- Closes the first section of a soft pneumatic arm and carries the second.
- Datum: the arm's axis, angles from x.
- Inner face: six muscle plugs with M6 x 0.75 studs, 7.5 mm long, at radius 36 every 60 degrees from 0. Each pushes with about 650 N.
- Outer face: the next section's plate, 104 mm across, with three M5 screws on a 92 mm circle from 90 degrees. Three air grooves in its back, at 8.3 bar, each lead from a nipple to two stud holes; a rubber seal round each groove presses on this face.
- Three air nipples at radius 16 (90, 210, 330 degrees), body 7.5 mm, conical head 9 mm, sealed by O-rings at 8.3 bar. They must come out from the outer face.
- Measuring strings pass at radius 47 (30, 150, 270 degrees) in 5 mm sleeves. Another string passes 6 mm beside each, to a stop behind the next plate.
- Hose bush in the centre, 16.5 mm.
- Bending 25 N m; five a year.

Six studs of 7.5 mm settle the thickness: at 8 mm they screw in fully and still end below the outer face, where the next section's plate lies flat. Their holes come through inside that plate's seals, so the studs go in with anaerobic thread sealant, or air would leak out along the threads. The seals also need this face flat and free of burrs and scratches.

I laser-cut the disc from 6061 at the neighbour's 104 mm, then drill, tap and ream it. The muscles, screws and strings sit at different angles, so their holes never crowd each other. The least metal is 2.4 mm, round the string sleeves, which carry almost nothing.

The nipple holes are reamed to 7.5 mm because O-rings seal in them. Each is countersunk to 9 mm on the outer face. The cone stops the nipple from going through, and the next plate keeps it from coming back, so it needs no thread. To renew a hose one unscrews the next section and pulls the nipple out.

Sleeve holes are 5.2 mm, for gluing, and the strings beside them get 2 mm holes. The centre hole of 16.2 mm grips the bush.

CAD program (CadQuery, mm):

```python
"""Base end plate."""

import math
import cadquery as cq

END_PLATE_T = 8
STUD_D = 6
SLEEVE_D = 5
ANCHOR_ASIDE = 6
INLET_R, INLET_ANGLE = 16, 90
NIPPLE_D = 7.5
NIPPLE_HEAD = 9
SECTION = dict(n=6, r=36, row=30, string=47)  # muscles, their circle, the strings' first row and radius
STATION = dict(d=104, hole=16, pcd=92, screws=3)  # diameter, centre hole, screw circle, screws
SCREW_D = 5
ANCHOR_D = 2

play = 0.2
anchor_r = math.hypot(SECTION["string"], ANCHOR_ASIDE)
anchor_angle = SECTION["row"] + math.degrees(math.atan2(ANCHOR_ASIDE, SECTION["string"]))

plate = (
    cq.Workplane("XY")
    .circle(STATION["d"] / 2)
    .circle((STATION["hole"] + play) / 2)
    .polarArray(STATION["pcd"] / 2, INLET_ANGLE, 360, STATION["screws"])
    .circle(SCREW_D / 2)
    .polarArray(SECTION["string"], SECTION["row"], 360, 3)
    .circle((SLEEVE_D + play) / 2)
    .polarArray(anchor_r, anchor_angle, 360, 3)
    .circle(ANCHOR_D / 2)
    .polarArray(SECTION["r"], 0, 360, SECTION["n"])
    .circle(STUD_D / 2)
    .extrude(END_PLATE_T)
)

result = (
    plate.faces(">Z")
    .workplane(origin=(0, 0, 0))
    .polarArray(INLET_R, INLET_ANGLE, 360, 3)
    .cskHole(NIPPLE_D, NIPPLE_HEAD, 90)
)
```
